A mower's trailing caster swivels on this upright stem. The stem is also the lift sensor: when the tail is raised, the caster must drop 6 mm and take a magnet away from the switches above.

Heights in mm above the ground, mower standing:
- Fork: reamed bore of 10.00, from 117 to 133; stem and fork never part.
- Two bronze bushes, bore 10.06: 133 to 145 and 155 to 167. The fork's top bears on the lower one.
- A 1 mm E-clip for an 8 mm groove stops the drop on the upper bush.
- Magnet, 4 across and 2 long: its top at 180, facing magnetic switches.

Worst load, both together: 100 N upward, 27 behind the axis, and 100 N level at height 55. Water gets past the bushes. 50,000 a year.

Where the stem leaves the fork, the two loads bend it with 100 N × 27 mm + 100 N × 78 mm = 10.5 N·m. At 10 mm diameter that is about 107 MPa, about half the yield of stainless 303. This steel also stands the water, turns easily and hardly disturbs the magnet's field.

It is a plain bar, 63 mm long, turned throughout:
- The lowest 16 mm measure 10.04 mm, for a press fit in the fork.
- Above that it is 10.00 mm, which leaves 0.06 mm of play in the bushes, so it falls by the caster's weight.
- The clip's groove, 8 mm across and 1.05 wide, starts at 173. That is 6 mm above the upper bush, the drop that was asked for.
- A pocket in the top, 4.1 mm across and 2 deep, takes the magnet flush.

Both ends have a 0.5 mm chamfer, which helps the lower one start in the fork.

The part in FreeCAD (millimetres):

```python
"""Caster stem. ."""

import FreeCAD as App
import Part
from FreeCAD import Vector


FORK_TOP = 133
STEM_D, STEM_FOOT, STEM_TOP, TOWER_TOP, LIFT = 10, 117, 180, 165, 6
MAGNET_L = 2
MAGNET_POCKET = 4.1
CLIP_Z = TOWER_TOP + 2 + LIFT


def spun(profile):
    """A section (r, z) turned about an upright axis."""
    points = [Vector(r, 0, z) for r, z in profile]
    section = Part.makePolygon(points + points[:1])
    return Part.Face(section).revolve(Vector(0, 0, 0), Vector(0, 0, 1), 360)


CHAMFER = 0.5


def stepped(steps):
    """A turned shaft with a chamfer at both ends."""
    profile = [p for d, z0, z1 in steps for p in ((d / 2, z0), (d / 2, z1))]
    (r0, z0), (r1, z1) = profile[0], profile[-1]
    return spun([(0, z0), (r0 - CHAMFER, z0), (r0, z0 + CHAMFER), *profile[1:-1], (r1, z1 - CHAMFER), (r1 - CHAMFER, z1), (0, z1)])


STEM_STEPS = [(STEM_D + 0.04, STEM_FOOT, FORK_TOP), (STEM_D, FORK_TOP, CLIP_Z), (8, CLIP_Z, CLIP_Z + 1.05), (STEM_D, CLIP_Z + 1.05, STEM_TOP)]

stem = stepped(STEM_STEPS)
stem = stem.cut(Part.makeCylinder(MAGNET_POCKET / 2, MAGNET_L, Vector(0, 0, STEM_TOP - MAGNET_L)))

result = stem
Part.show(result)
```
